Three of these soft fingers close round a delicate piece, and 3,000 are made a year. From the underside of its housing, each may hang 45 mm down. With air it must press about 2 N on the work 36 mm down at 120 kPa, move its tip about 16 mm inward at +100 kPa and 13 mm outward at −80 kPa. It does this five times a second, for a million strokes, at 5 to 40 °C. The housing's room starts 2 mm above the underside. It is 18 mm high and 18.8 mm wide at its open face, 19.8 mm deep, and narrows 2° a side. A flat bracket closes that face; its lip below the room stands 0.8 mm out. On the back wall stands a rectangular air nozzle, 6 mm long, with a 2 mm gap round its foot and 3° of taper. The room's floor is open for 12.3 mm from the bracket. Vacuum must not unseat it. No adhesive.

To bend, one side must stretch and the other must not. The back has three hollow ridges at 10.5 mm pitch, with 1.7 mm faces and 1.5 mm valleys and flanks; the pad is 4.8 mm thick. Silicone of 55 Shore A keeps its stiffness well over the temperature range. Force and travel are estimates until tested.

The root fills the room with 0.1 mm of play. Its lip is 3 mm thick where the gap round the nozzle is 2.33 mm, so it seals at 22% squeeze, and 1.8 mm behind it lets the rubber spread. The nozzle's end presses 0.6 mm into a seat, which holds the root on the bracket under vacuum.

The finger is injected round a core bar and stripped off through the root. Crests 2.5 mm thick keep the core's fins low enough for a stretch of 1.5. Chamber edges are rounded at least 1.2 mm against tearing. The gate's pip sits in a 0.7 mm recess, level with the pad.

CAD program (CadQuery, mm):

```python
"""Finger, lying as in its mould: x runs from the housing's underside toward the tip, z from the bracket's lip out toward the ridges, and the pad lies below z = 0. FINGER_IN_MODULE hangs it in the housing."""

import math
import cadquery as cq

FINGER_FREE = 42
LIP_REACH = 0.8
ROOM_W = 18.8  # the room for the finger's root
ROOM_H = 18
ROOM_FLOOR = 2
ROOM_DEPTH = 19.8
ROOM_R = 5
ROOM_DRAFT = 2
NOZZLE_L = 6  # the nozzle is cast on the room's back wall, round the port
ROOM_Z = ROOM_FLOOR + ROOM_H / 2
NOZZLE_END = ROOM_DEPTH - NOZZLE_L
FINGER_W = 18
FINGER_DEPTH = 21
FINGER_SPLAY = 3.5  # outward, when vented
BASE_X = LIP_REACH
SOLE_T = 3  # up to the mould's parting line
PARTING_STEP = 0.2
PAD_T = 1.3
PAD_START = 1.2
PAD_EDGE_R = 0.6
TIP_W = 12.8
TIP_TAPER_L = 9
TAPER_BLEND_R = 12
TIP_CORNER_R = 0.8
FLANK_DRAFT = 7
RIDGES = 3
RIDGE_FIRST = 6.4
RIDGE_PITCH = 10.5
RIDGE_T = 6.2
LAST_RIDGE_EXTRA = 0.5
RIDGE_DRAFT = 4.5
RIDGE_R = 2.5
RIDGE_EDGE_R = 2.1
VALLEY_H = 10
VALLEY_R = 0.5  # no notch where the rubber flexes; the edge blends run round it instead of meeting in a mitre
VALLEY_RIB_H = 0.7
VALLEY_RIB_R = 0.8
VALLEY_RIB_ARCH = 18
NOSE_ROOT_H = 12.8
NOSE_TIP_H = 5.8
NOSE_CROWN_R = 16
NOSE_BLEND_R = 2.5
NOSE_FULLNESS = 0.9
BARS = 5
BAR_FIRST = 8.7
BAR_PITCH = RIDGE_PITCH / 2
BAR_L = 11.5
BAR_W = 2.6
BAR_R = 0.7
TREAD_DEPTH = 0.7
TREAD_DRAFT = 15
ARROW_START = 33.5
ARROW_W = 11
ARROW_L = 5.8
ARROW_BULGE_R = 11
PIP_STATION = 35.8  # what is left of the gate, in the arrow head
PIP_D = 1.4
PIP_DRAFT = 2
NECK_L = 7
WALL = 1.7  # the air chambers and their walls
FLANK_WALL = 1.5
VALLEY_WALL = 1.5
CREST_WALL = 2.5  # keeps the core's fins within 1.5 times the neck's girth, so that the finger strips off them
CHANNEL_FLOOR = 3.5
CHAMBER_R = 1.5
CHAMBER_EDGE_R = 1.2  # along both flanks of the throat, the channel and the chambers: no notch at the foot of a wall, and no edge on the core there that could cut it
CHAMBER_END = 36
CHAMBER_END_R = 1.6
CHAMBER_END_H = 6.5
THROAT_L = 9.4  # the way from the nozzle to the channel, swept so that the finger slides off its core
HEEL_R = 8
ROOT_PLAY = 0.1  # the root, its lip and its seat
ROOT_CHAMFER = 0.5
ROOT_DEPTH = 18  # it ends 1.8 short of the gland's floor, so that the lip has room to spread
ROOT_SQUEEZE = 0.6  # the nozzle's end presses the root's seat this far, and so holds the root on the bracket against vacuum
ROOT_SEAT_R = 0.5
LIP_CROWN = 16
LIP_T = 3.2  # 3 once its crown is rounded, where the gland is 2.33 wide: squeezed by 22%
LIP_CROWN_R = 2
LIP_LEAD_IN = 28
LIP_RELIEF = 22
ROOT_SEAT = NOZZLE_END + ROOT_SQUEEZE
RIDGE_STATIONS = [RIDGE_FIRST + k * RIDGE_PITCH for k in range(RIDGES)]
VALLEY_STATIONS = [s - RIDGE_PITCH / 2 for s in RIDGE_STATIONS]
FINGER_IN_MODULE = cq.Location((BASE_X, 0, 0), (0, 1, 0), 90 - FINGER_SPLAY)


def slope(angle):
    return math.tan(math.radians(angle))


def rounded_outline(corners):
    """A closed outline from (x, y) or (x, y, radius) corners."""
    corners = list(corners)
    points = [c[:2] for c in corners]
    outline = cq.Sketch().polygon([*points, points[0]])
    for x, y, radius in (c for c in corners if len(c) == 3):
        outline = outline.vertices(cq.selectors.NearestToPointSelector((x, y, 0))).fillet(radius).reset()
    return outline


def both_sides(half):
    """Corners on the +y side, followed by their mirror images."""
    return half + [(c[0], -c[1], *c[2:]) for c in reversed(half) if c[1]]


def room_outline(depth, inset=0):
    """The section of the room for the finger's root at a depth, less an inset all round; its x runs along the finger."""
    less = depth * slope(ROOM_DRAFT) + inset
    return cq.Sketch().rect(ROOM_H - 2 * less, ROOM_W - 2 * less).vertices().fillet(ROOM_R - less).reset()


ROOM_MOUTH = cq.Plane((0, 0, ROOM_Z), (0, 0, -1), (1, 0, 0))
PARTING = cq.Plane.named("XY", (0, 0, SOLE_T))
PAD_FACE = cq.Plane.named("XY", (0, 0, -PAD_T))
TIP_TAPER = math.degrees(math.atan2((FINGER_W - TIP_W) / 2, TIP_TAPER_L))


def finger_plan(inset, start, end, round_tip):
    """The outline seen from the back: parallel sides, then a taper to the tip."""
    half = FINGER_W / 2 - inset
    knee = FINGER_FREE - TIP_TAPER_L - inset * slope(TIP_TAPER / 2)
    tip = half - (end - knee) * slope(TIP_TAPER)
    tip_r = NOSE_FULLNESS * tip / slope(45 - TIP_TAPER / 2) if round_tip else TIP_CORNER_R
    return rounded_outline(both_sides([(start, half), (knee, half, TAPER_BLEND_R), (end, tip, tip_r)]))


def ridge_flank(station, side, height, inset=0):
    """A point on a ridge's face toward the root (side = -1) or toward the tip (side = 1)."""
    half = RIDGE_T / 2 + (FINGER_DEPTH - height) * slope(RIDGE_DRAFT) - inset
    if side > 0 and station == RIDGE_STATIONS[-1]:
        half += LAST_RIDGE_EXTRA
    return station + side * half, height


def bellows_corners(inset, valley, crest, crest_r, valley_r):
    """The side view from the first valley to the last ridge's crest."""
    corners = []
    for station in RIDGE_STATIONS:
        corners += [(*ridge_flank(station, -1, valley, inset), valley_r), (*ridge_flank(station, -1, crest, inset), crest_r),
                    (*ridge_flank(station, 1, crest, inset), crest_r), (*ridge_flank(station, 1, valley, inset), valley_r)]
    return corners[:-1]


def finger_back():
    """Ridges, valleys and nose: all that lies behind the parting line."""
    last = RIDGE_STATIONS[-1]
    brow = cq.Vector(ridge_flank(last, 1, NOSE_ROOT_H)[0], 0, NOSE_ROOT_H)
    down_the_nose = cq.Plane(brow, cq.Vector(0, 1, 0), cq.Vector(FINGER_FREE, 0, NOSE_TIP_H) - brow)
    side_view = [(-2 * NECK_L, SOLE_T), (-2 * NECK_L, VALLEY_H), *bellows_corners(0, VALLEY_H, FINGER_DEPTH, RIDGE_R, VALLEY_R), ridge_flank(last, 1, SOLE_T)]
    nose = (  # the nose, crowned across
        cq.Workplane(down_the_nose)
        .workplane(offset=-FINGER_W)
        .moveTo(0, -NOSE_CROWN_R)
        .circle(NOSE_CROWN_R)
        .extrude(2 * FINGER_W)
        .intersect(
            cq.Workplane("XY", origin=(last, 0, SOLE_T))
            .box(FINGER_W, FINGER_W, FINGER_DEPTH, centered=(False, True, False))
        )
    )
    flanks = (
        cq.Workplane(PARTING)
        .placeSketch(finger_plan(PARTING_STEP, -NECK_L, FINGER_FREE - PARTING_STEP, True))
        .extrude(FINGER_DEPTH, taper=FLANK_DRAFT)
    )
    ribs = (  # a slim arched rib stiffens each valley
        cq.Workplane("XY", origin=(0, 0, VALLEY_H + VALLEY_RIB_H - VALLEY_RIB_ARCH))
        .pushPoints([(station, VALLEY_RIB_ARCH - VALLEY_RIB_R) for station in VALLEY_STATIONS])
        .circle(VALLEY_RIB_R)
        .revolve(360, (0, 0), (1, 0))
        .intersect(
            cq.Workplane("XY", origin=(0, 0, VALLEY_H - VALLEY_RIB_R))
            .box(2 * FINGER_FREE, 2 * VALLEY_RIB_ARCH, VALLEY_RIB_ARCH, centered=(True, True, False))
        )
    )
    return (
        cq.Workplane("XZ", origin=(0, FINGER_W / 2, 0))
        .placeSketch(rounded_outline(side_view))
        .extrude(FINGER_W)
        .union(nose)
        .edges(cq.selectors.NearestToPointSelector(brow.toTuple()))
        .fillet(NOSE_BLEND_R)
        .intersect(flanks)
        .edges()
        .filter(lambda e: e.Center().z > FINGER_DEPTH - 0.01 and abs(e.tangentAt(0).y) < 0.99)
        .fillet(RIDGE_EDGE_R)
        .union(ribs)
    )


def finger_sole():
    """The thick side that hardly stretches, with the ribbed pad."""
    groove = [(-2 * NECK_L, 0), (PAD_START - PAD_T * slope(TREAD_DRAFT), 0), (PAD_START, -PAD_T, PAD_EDGE_R), (PAD_START + PAD_T, -PAD_T),
              (PAD_START + PAD_T, -2 * PAD_T), (-2 * NECK_L, -2 * PAD_T)]
    # five bars and an arrow head, sunk in the pad
    arrow_wire = (
        cq.Workplane("XY")
        .moveTo(ARROW_START, ARROW_W / 2)
        .lineTo(ARROW_START, -ARROW_W / 2)
        .radiusArc((ARROW_START + ARROW_L, 0), -ARROW_BULGE_R)
        .radiusArc((ARROW_START, ARROW_W / 2), -ARROW_BULGE_R)
        .close()
        .val()
    )
    arrow = (
        cq.Workplane(PAD_FACE)
        .placeSketch(cq.Sketch().face(arrow_wire).vertices().fillet(BAR_R).reset())
        .extrude(TREAD_DEPTH, taper=TREAD_DRAFT)
    )
    bars = (
        cq.Workplane(PAD_FACE)
        .pushPoints([(BAR_FIRST + k * BAR_PITCH, 0) for k in range(BARS)])
        .placeSketch(cq.Sketch().rect(BAR_W, BAR_L).vertices().fillet(BAR_R).reset())
        .extrude(TREAD_DEPTH, taper=TREAD_DRAFT)
    )
    pip = (
        cq.Workplane(PAD_FACE)
        .moveTo(PIP_STATION, 0)
        .circle(PIP_D / 2)
        .extrude(TREAD_DEPTH, taper=PIP_DRAFT)
    )
    return (
        cq.Workplane(PAD_FACE)
        .placeSketch(finger_plan(0, -NECK_L, FINGER_FREE, False))
        .extrude(SOLE_T + PAD_T)
        .cut(cq.Workplane("XZ", origin=(0, FINGER_W, 0)).placeSketch(rounded_outline(groove)).extrude(2 * FINGER_W))
        .cut(bars)
        .cut(arrow)
        .union(pip)
    )


ROOT_FACE = cq.Plane(FINGER_IN_MODULE.inverse * cq.Location(ROOM_MOUTH))


def finger_skin():
    """The whole outside: what the mould's two halves form."""
    return (
        cq.Workplane(ROOT_FACE)
        .placeSketch(room_outline(0, ROOT_PLAY))
        .extrude(ROOT_DEPTH, taper=ROOM_DRAFT)
        .faces(">Z")
        .edges()
        .chamfer(ROOT_CHAMFER)
        .union(finger_sole())
        .union(finger_back())
    )


def throat_wall(side, height):
    """A point on the throat's wall toward the root's end (side = -1) or toward the tip (side = 1)."""
    foot = ROOT_FACE.toWorldCoords((side * THROAT_L / 2, 0, 0))
    return foot.x + (height - foot.z) * slope(FINGER_SPLAY), height


def finger_mouth():
    """The inside of the lip: a lead-in, the crown that seals on the nozzle, and the seat for the nozzle's end."""
    crown, outline = cq.Workplane(ROOT_FACE).workplane(offset=LIP_CROWN), room_outline(LIP_CROWN, ROOT_PLAY + LIP_T)
    lead_in = crown.placeSketch(outline).extrude(ROOT_DEPTH - LIP_CROWN, taper=-LIP_LEAD_IN)
    relief = crown.workplane(invert=True).placeSketch(outline).extrude(LIP_CROWN - ROOT_SEAT, taper=-LIP_RELIEF)

    def depth(shape):
        return ROOT_FACE.toLocalCoords(shape.Center()).z

    return (
        lead_in.union(relief)
        .edges()
        .filter(lambda e: abs(depth(e) - LIP_CROWN) < 0.01)
        .fillet(LIP_CROWN_R)
        .faces()
        .filter(lambda f: depth(f) < ROOT_SEAT + 0.01)
        .edges()
        .fillet(ROOT_SEAT_R)
    )


def finger_air():
    """The air room, which the core forms: mouth, throat, one channel behind the sole, and a chamber in each ridge."""
    valley, top = VALLEY_H - VALLEY_WALL, (ROOT_SEAT + LIP_CROWN) / 2
    throat = [(*throat_wall(-1, CHANNEL_FLOOR), HEEL_R), throat_wall(-1, top), throat_wall(1, top), (*throat_wall(1, valley), WALL + VALLEY_R)]
    chambers = bellows_corners(WALL, valley, FINGER_DEPTH - CREST_WALL, CHAMBER_R, WALL + VALLEY_R)
    nose = [(*ridge_flank(RIDGE_STATIONS[-1], 1, valley, WALL), NOSE_BLEND_R), (CHAMBER_END, CHAMBER_END_H, CHAMBER_END_R), (CHAMBER_END, CHANNEL_FLOOR, CHAMBER_END_R)]
    inset = PARTING_STEP + FLANK_WALL
    side_view = (
        cq.Workplane("XZ", origin=(0, FINGER_W, 0))
        .placeSketch(rounded_outline(throat + chambers + nose))
        .extrude(2 * FINGER_W)
    )
    return (
        cq.Workplane(PARTING)
        .placeSketch(finger_plan(inset, -FINGER_FREE, FINGER_FREE - PARTING_STEP, True))
        .extrude(FINGER_DEPTH, taper=FLANK_DRAFT)
        .intersect(side_view)
        .faces("<Z")
        .edges()
        .filter(lambda e: abs(e.Center().y) > 1)
        .fillet(CHAMBER_EDGE_R)  # it runs on round each flank
        .union(finger_mouth())
    )


result = finger_skin().cut(finger_air())
```
